On one ceramic tile of a 3.3 kV power module, four chips draw their current from a common conductor, which is brazed to the tile. Datum: middle of the tile's top face; the tile is 85 (x) by 48.5 (y) mm.

Requirements:
- Carry four chips, 9.5 mm square, soldered at x = 17.75 and y = 12.5, 2.5, -7.5 and -17.5.
- Take two welded terminal feet, each with a flat of 4 x 11 mm, at x = 25.5 to 29.5, centred on y = 9.5 and -4.5.
- Stay at least 1.2 mm from the gate track, whose edge is at x = 11, and from the tile's edges. Up to 1,800 V stands across these gaps, under silicone gel.
- Carry 175 A rms and pass on 125 W from each chip.
- Survive brazing, and swings of 80 K, without cracking the ceramic.
- 20,000 a year.

Chips and feet fit on one plain rectangle, so the island is 28.5 x 45.5 mm with no cut-outs. It stops 1.5 mm short of the gate track and of the tile's edges. Every chip keeps at least 0.5 mm of copper round it for the solder.

Oxygen-free copper carries current and heat well and stands the brazing furnace, which also anneals it. Soft, thin copper pulls less on the ceramic when the temperature swings, so it is only 0.4 mm thick. The current crosses from the feet to the chips over a length of 45.5 mm: 45.5 x 0.4 = 18 mm², or about 10 A/mm² on average, and twice that at the edges of the two feet, on a cooled surface.

It is blanked from strip. The corners are rounded to 0.6 mm, because a sharp corner would concentrate both the electric field in the gel and the stress in the ceramic.

CAD program (CadQuery, mm):

```python
"""Front plus island."""

import cadquery as cq

TILE_W = 85
TILE_L = 48.5
MARGIN = 1.5
FOIL, FOIL_T, FOIL_R = (TILE_W - 2 * MARGIN, TILE_L - 2 * MARGIN), 0.4, 0.6
DRAIN_X, EDGE_X = 12.5, FOIL[0] / 2  # edges of the lands

result = (
    cq.Workplane("XY")
    .center((DRAIN_X + EDGE_X) / 2, 0)
    .rect(EDGE_X - DRAIN_X, FOIL[1])
    .extrude(FOIL_T)
    .edges("|Z")
    .fillet(FOIL_R)
)
```
